A sewer crawler is let down manholes by a rope on a hinged handle. In the pipe the handle lies back along the machine.

- Datum: the hinge axis, with the handle laid back level.
- The handle is welded to two hinge eyes, 8 mm thick, centred 66.5 mm either side of the middle. Their stubs end 32 mm behind the axis.
- Brackets at the hinge reach 62 mm out from the middle, as far as 47 mm behind the axis. Beyond them, down to 15 mm below the axis, fixed parts reach 55 mm out and wheels start at 75 mm. Lower down, the middle wheels start at 60 mm, with their tops 16 mm below the axis.
- The hull ends 290 mm behind the axis. Behind it the handle should lie about 50 mm lower, and end no more than 530 mm from the axis.
- Load: 22 kg on a rope at the middle of the far end. A stop at the hinge then holds the handle so that the rope pulls about parallel to its level part.
- Wet, with grit; 300 a year.

One length of 8 mm stainless rod makes both legs and the grip, so the only welds are at the eyes. The legs run 66.5 mm out, with 7.5 mm to the machine behind the brackets and 4.5 mm to the end wheels. They pass 12 mm above the middle wheels.

They run level to 307 mm, past the hull, then slope down at 28° by 50 mm. The far end closes 514 mm from the axis, 120 mm wide between centrelines. The kinks are bent to 24 mm, three times the rod's diameter. The end corners have 50 mm, so a rope slides to the middle.

Hanging, each leg carries 108 N. Its level part lies up to 50 mm off the line of pull: 108 × 50 / 50 mm³ ≈ 110 MPa. The grip sees at most 216 × 120 / 4 / 50 ≈ 130 MPa. Both are below the 205 MPa yield of soft 304. Sideways the long legs are weak, so the stowed handle is no step.

CAD program (build123d, mm):

```python
"""Bail."""

import math
from build123d import *

BAIL_X = 66.5
BAIL_Y = -102
BAIL_D = 8
BAIL_KINK_Y, BAIL_DROP, BAIL_SLOPE, BAIL_END_Y, BAIL_KINK_R, BAIL_END_R, BAIL_START = 205, 50, 28, 412, 24, 50, 32
BAIL_END_X = 60


def mirrored(half):
    """The corners of an outline that is symmetric about x = 0, from those of its +x half."""
    return [*half, *[(-c[0], *c[1:]) for c in reversed(half)]]


BAIL_RUN = BAIL_DROP / math.tan(math.radians(BAIL_SLOPE))
BAIL_PATH = [(BAIL_X, BAIL_START, 0), (BAIL_X, BAIL_KINK_Y - BAIL_Y, 0), (BAIL_END_X, BAIL_KINK_Y - BAIL_Y + BAIL_RUN, -BAIL_DROP), (BAIL_END_X, BAIL_END_Y - BAIL_Y, -BAIL_DROP)]
BAIL_RADII = [BAIL_KINK_R, BAIL_KINK_R, BAIL_END_R]
diameter = BAIL_D
half = BAIL_PATH
radii = BAIL_RADII

corners = [Vector(c) for c in mirrored(half)]
with BuildPart() as rod:
    with BuildLine() as path:
        start = corners[0]
        for a, b, c, radius in zip(corners, corners[1:], corners[2:], radii + radii[::-1]):
            before, after = (b - a).normalized(), (c - b).normalized()
            back = radius * math.tan(math.radians(before.get_angle(after)) / 2)
            Line(start, b - before * back)
            TangentArc(b - before * back, start := b + after * back, tangent=before)
        Line(start, corners[-1])
    with BuildSketch(Plane(corners[0], z_dir=corners[1] - corners[0])):
        Circle(diameter / 2)
    sweep(path=path.wire())

result = rod.part
```
